Design the inlet-side ring of a welded fan wheel, which turns at 2,800 rpm in filtered air. It closes the blades' top edges and leads air in from a fixed inlet cone.

Heights count from the blades' flat top edges, radii from the axis. Eight blades, 2 mm thick, spaced evenly, have top edges from radius 109 to 148. Each has two pegs, 6 × 2 mm in section and 1.5 high, whose middles lie at radii 114.8 and 139.6. Seen from the inlet, the outer peg lies 14.7° clockwise of the inner. The cone's neck is 179 mm across outside and ends 16.5 above the blades. It has to overlap the ring with a gap of 2 to 3 mm all round. The wheel may be 300 mm across. It is balanced as a whole. We build 400 a year.

Spinning suits a round, flared ring at 400 a year: one chuck forms it, with no pair of press dies. I choose 1.5 mm DC01, which forms well. At the 300 mm rim the speed is 44 m/s, so the ring's own hoop stress is only ρv² = 7,850 × 44² = 15 MPa.

The flat begins at radius 108.5, just inside the blades' top edges, so they can be welded along their whole length. From there the air side curves up at 16.5 mm radius into a throat of 184 mm. That leaves 2.5 mm round the cone. A straight neck 8 mm high gives the overlap.

Sixteen holes of 6.5 mm take the pegs. They only place the blades; the welds carry the load. The ring is powder coated after welding.

CAD program (FreeCAD, mm):

```python
"""Impeller shroud."""

import math
import FreeCAD as App
import Part
from FreeCAD import Vector

SHEET = 1.5
DECK = 2
SEAM = 0.2  # play of a peg's hole over the peg's diagonal
PEG_W = 6
IMPELLER_D, EYE_D, SHROUD_R, SHROUD_NECK = 300, 184, 15, 8
BLADES = 8
BLADE_R = 235
BLADE_FROM = 95
BLADE_ANGLE = 25
SHROUD_PEGS = (10, 20)
X = Vector(1, 0, 0)
Z = Vector(0, 0, 1)


def turn(v, angle):
    """The vector turned about the z axis."""
    return App.Rotation(Z, angle).multVec(v)


def bend(centre, radius):
    """The quarter arc from below its centre to the side nearest the axis."""
    middle = centre - Vector(1, 0, 1) * (radius * math.sqrt(0.5))
    return Part.Arc(centre - Z * radius, middle, centre - X * radius).toShape()


def peg_hole(t):
    return round(math.hypot(PEG_W, t) + SEAM, 1)


def on_blade(along):
    """The point and direction on the blade's driving face, so many degrees from the foot of its leading edge, which lies at BLADE_FROM and leans back to where the top edge starts."""
    spoke = turn(X * BLADE_R, BLADE_ANGLE)
    here = X * BLADE_FROM - spoke + turn(spoke, -along)
    return here, turn(X, BLADE_ANGLE - 90 - along)


def peg_rings(pegs):
    """The middles of these pegs of all blades."""
    points = []
    for here, way in map(on_blade, pegs):
        middle = here + turn(way, -90) * (DECK / 2)
        points += [turn(middle, 360 * k / BLADES) for k in range(BLADES)]
    return points


flat = (IMPELLER_D - EYE_D) / 2 - SHEET - SHROUD_R
rim = IMPELLER_D / 2
eye = EYE_D / 2
centre = Vector(rim - flat, 0, SHROUD_R + SHEET)
top = centre.z + SHROUD_NECK

# Half section in the XZ plane
outer = bend(centre, SHROUD_R + SHEET)
inner = bend(centre, SHROUD_R)
section = Part.Wire([
    Part.makeLine(Vector(rim, 0, 0), Vector(centre.x, 0, 0)),
    outer,
    Part.makeLine(Vector(eye, 0, centre.z), Vector(eye, 0, top)),
    Part.makeLine(Vector(eye, 0, top), Vector(eye + SHEET, 0, top)),
    Part.makeLine(Vector(eye + SHEET, 0, top), Vector(eye + SHEET, 0, centre.z)),
    inner,
    Part.makeLine(Vector(centre.x, 0, SHEET), Vector(rim, 0, SHEET)),
    Part.makeLine(Vector(rim, 0, SHEET), Vector(rim, 0, 0)),
])
shroud = Part.Face(section).revolve(Vector(0, 0, 0), Z, 360)

holes = [Part.makeCylinder(peg_hole(DECK) / 2, SHEET + 2, p - Z) for p in peg_rings(SHROUD_PEGS)]

result = shroud.cut(holes)
Part.show(result)
```
